Guard for the moving rod end behind an air cylinder, in a clean room where it is seen and wiped. It comes off by hand whenever the lift's upper stop is set, and must not shake loose.

Distances are from the cylinder's rear plate, which the guard tightens against. A skirt stands out of the plate by 8 mm. It has an M48 × 1 thread from 2.5 to 8 and, nearer the plate, a groove 45.8 mm across with a 1.5 mm rubber ring. The plate's hole is 48.4 mm.

Inside moves a rod with a collar 34 mm across; its end comes out to 82. The far end is closed by a stainless cap, 50 mm across, whose 46.6 mm spigot enters by 1 mm; that joint should not show. There is no pressure inside. We need 200 a year.

A standard 304 tube of 50 × 1.5 mm needs little work: it is sawn, faced and threaded. The cap is then welded on and both are polished, so the joint disappears.

The 47 mm bore is close to the core size of M48 × 1, 46.9 mm, so the thread is cut straight into it and leaves 1 mm of wall. It runs to 11 mm from the mouth and engages about five turns, enough for a guard without load.

The first 3 mm is opened to 48.2 mm. It slides over the rubber ring and squeezes it by 20%, and that drag keeps a hand-tight tube from working loose. A small chamfer leads it on.

The length is 84 mm: the rod's 82, the cap's 1 mm spigot and 1 mm of clearance. The collar has 6.5 mm of room all round.

CAD program (CadQuery, mm):

```python
"""Tail tube. Z runs from the cap's end, at 0, to the mouth, at 84, which meets the rear plate."""

import cadquery as cq

fine_edge = 0.3  # chamfer beside a narrow land
tail_d, tail_wall, tail_l = 50, 1.5, 84
tail_thread = 48
tail_thread_l = 11
tail_mouth_d, tail_mouth_l = 48.2, 3  # slides over the drag ring

tube = (
    cq.Workplane("XY")
    .circle(tail_d / 2)
    .circle(tail_d / 2 - tail_wall)
    .extrude(tail_l)
    .cut(cq.Workplane("XY", origin=(0, 0, tail_l)).circle(tail_thread / 2).extrude(-tail_thread_l))
    .cut(cq.Workplane("XY", origin=(0, 0, tail_l)).circle(tail_mouth_d / 2).extrude(-tail_mouth_l))
)
tube = tube.faces(">Z").edges(cq.selectors.RadiusNthSelector(0)).chamfer(fine_edge)

result = tube
```
